This plate is the floor of an underwater vehicle: ballast pods, gripper and hauling rope all hang on it. Datum: centre of its underside; x sideways, y forward, z up.

- Two retaining rings have their inner faces at y ±109.8 and hold it by #6-32 screws at x ±8, z 4.5.
- Pods lie along both sides, inner faces at x ±52.5, on M4 screws at y ±44.5, z 4.5.
- Hull supports stand on top, z 9.5: M3 at x ±36, y 16.5 and 25.5.
- Gripper clamps hang below: M3 at x ±8.3, y −37.5 and 74.
- The rope's #8-32 screw enters from below at y −82.5. Hauling pulls with up to 173 N.

The main hull's underside passes at z 8.2 or higher. Customers also bolt on their own gear with M3 screws. Weight in water matters, since foam has to carry it. Rocks and sea water. 400 a year.

Weight in water picks the material. The plate has about 174 cm³. In acetal that leaves 174 × (1.41 − 1.03) = 66 g to be carried in the sea; in aluminium it would be nearly 300 g. Acetal doesn't corrode, and it takes threads directly.

It is milled from 9.5 mm plate, 105 mm wide between the pods and narrower toward the rings. That thickness leaves material above and below the edge threads, whose centres are 4.5 mm up. These threads are deep, 15 and 16 mm, because plastic is weak. A trough 30 mm wide and 1.8 mm deep clears the main hull.

The rope's pull is too much to trust to a plastic thread that is often undone. Its place is an 8 mm hole with a 10.5 mm counterbore on top, for a flanged steel anchor that can't be pulled through.

In three rows, 17 M3 threads hold customers' gear. They go right through, with a 2.5 mm core like the clamps' threads. An M3 screw would slip through plain 3.4 mm holes, and a nut has no room on top: the trough's floor is at z 7.7, and the main hull passes 0.5 mm above it in the middle row and 1.2 mm in the outer ones. So customers' screws may reach at most 7.7 mm into the plate, or they touch the hull.

The lower edge is rounded by 1 mm.

The part in FreeCAD (millimetres):

```python
"""Skid plate."""

from math import radians, tan

import FreeCAD as App
import Part
from FreeCAD import Vector

SIDES = (-1, 1)
COARSE = {2: 0.4, 2.5: 0.45, 3: 0.5, 4: 0.7, 5: 0.8, 6: 1}
UNC6 = (3.5, 0.794)


def thread(size, at, along, length):
    """A thread that starts at a point; size is a coarse metric diameter, or (diameter, pitch)."""
    d, pitch = size if isinstance(size, tuple) else (size, COARSE[size])
    start = Vector(*at)
    return {"d": d, "pitch": pitch, "from": start, "to": start + along * length}


def rod(d, at, along, length):
    return Part.makeCylinder(d / 2, length, Vector(*at), along)


TAP_RUN_OUT = 2  # pitches of core hole past a blind thread


def tapped(threads, blind=True):
    tools = []
    for t in threads:
        way = t["to"] - t["from"]
        tools.append(rod(t["d"], t["from"], way, way.Length))
        if blind:
            tools.append(rod(t["d"] - t["pitch"], t["to"], way, TAP_RUN_OUT * t["pitch"]))
    return tools


def block(xs, ys, zs):
    return Part.makeBox(*(abs(b - a) for a, b in (xs, ys, zs)), Vector(min(xs), min(ys), min(zs)))


def lean(height, degrees):
    return height * tan(radians(degrees))


X, Y, Z = Vector(1, 0, 0), Vector(0, 1, 0), Vector(0, 0, 1)
HULL_END = 101.6
RING_FLANGE = 3.2
DOME_FLANGE = 5
RETAINER_Y = HULL_END + RING_FLANGE + DOME_FLANGE
SKID_Z = 34
SKID_T = 9.5
SKID_SCREW_X = 8
SKID_SCREW_Z = 38.5


def mirrored(half):
    """A closed outline from its right half."""
    return [*half, *((-x, y) for x, y in half[::-1] if x)]


POD_X = 60.5
POD_W = 16.2
POD_R = 26.8
POD_DRAFT = 0.6
POCKET_PITCH = 89
POD_SCREWS = [(s * POCKET_PITCH / 2, SKID_SCREW_Z - POD_R) for s in SIDES]
SKID_HALF = POD_X - POD_W / 2 + lean(SKID_Z - POD_R, POD_DRAFT)
SKID_PLAN = [(21.5, RETAINER_Y), (21.5, 88), (SKID_HALF, 69), (SKID_HALF, -79), (26, -98), (26, -RETAINER_Y)]
SKID_TROUGH, SKID_EDGE, ROPE_Y, CLAMP_X, CLAMP_YS = (30, 1.8), 1, -82.5, 8.3, (-37.5, 74)
SKID_HOLES = [*((0, 17.8 * k) for k in range(-3, 4)), *((s * CLAMP_X, y) for y in (-83, -62.5, -45, 43, 51) for s in SIDES)]
SUPPORT_Y = 21
SUPPORT_SCREW_X = 36
SUPPORT_SCREW_YS = (-4.5, 4.5)
SKID_END_THREADS = [thread(UNC6, (s * SKID_SCREW_X, e * RETAINER_Y, SKID_SCREW_Z - SKID_Z), Y * -e, 15) for e in SIDES for s in SIDES]
SKID_EDGE_THREADS = [thread(4, (s * SKID_HALF, y, SKID_SCREW_Z - SKID_Z), X * -s, 16) for s in SIDES for y, _ in POD_SCREWS]
SKID_TOP_THREADS = [thread(3, (s * SUPPORT_SCREW_X, SUPPORT_Y + y, SKID_T), Z * -1, 7) for s in SIDES for y in SUPPORT_SCREW_YS]
TROUGH_FLOOR = SKID_T - SKID_TROUGH[1]
SKID_UNDER_THREADS = [thread(3, (s * CLAMP_X, y, 0), Z, TROUGH_FLOOR) for y in CLAMP_YS for s in SIDES]
SKID_GEAR_THREADS = [thread(3, (x, y, 0), Z, TROUGH_FLOOR) for x, y in SKID_HOLES]  # for customers' gear; drawn 3 wide like the clamps' threads, and drilled 2.5
ANCHOR_D, ANCHOR_FLANGE, ANCHOR_SHANK = 8, 10.5, 6


def upright_edges(shape):
    return [e for e in shape.Edges if e.BoundBox.ZLength > SKID_T / 2]


width, depth = SKID_TROUGH
plan = [Vector(x, y, 0) for x, y in mirrored(SKID_PLAN)[::-1]]
plate = Part.Face(Part.makePolygon(plan + plan[:1])).extrude(Z * SKID_T)
plate = plate.makeFillet(8, [e for e in upright_edges(plate) if abs(e.CenterOfMass.y) < RETAINER_Y - 1 and abs(e.CenterOfMass.x) < SKID_HALF - 1])
plate = plate.makeFillet(2, [e for e in upright_edges(plate) if abs(e.CenterOfMass.y) > RETAINER_Y - 1])
plate = plate.makeFillet(SKID_EDGE, [e for e in plate.Edges if abs(e.CenterOfMass.z) < 1e-4])
plate = plate.cut(block((-width / 2, width / 2), (-RETAINER_Y, RETAINER_Y), (SKID_T - depth, SKID_T)))
plate = plate.cut(rod(ANCHOR_D, (0, ROPE_Y, 0), Z, SKID_T))
plate = plate.cut(rod(ANCHOR_FLANGE, (0, ROPE_Y, ANCHOR_SHANK), Z, SKID_T))
plate = plate.cut(tapped(SKID_END_THREADS + SKID_EDGE_THREADS + SKID_TOP_THREADS))
plate = plate.cut(tapped(SKID_UNDER_THREADS + SKID_GEAR_THREADS, blind=False))

result = plate.removeSplitter()
Part.show(result)
```
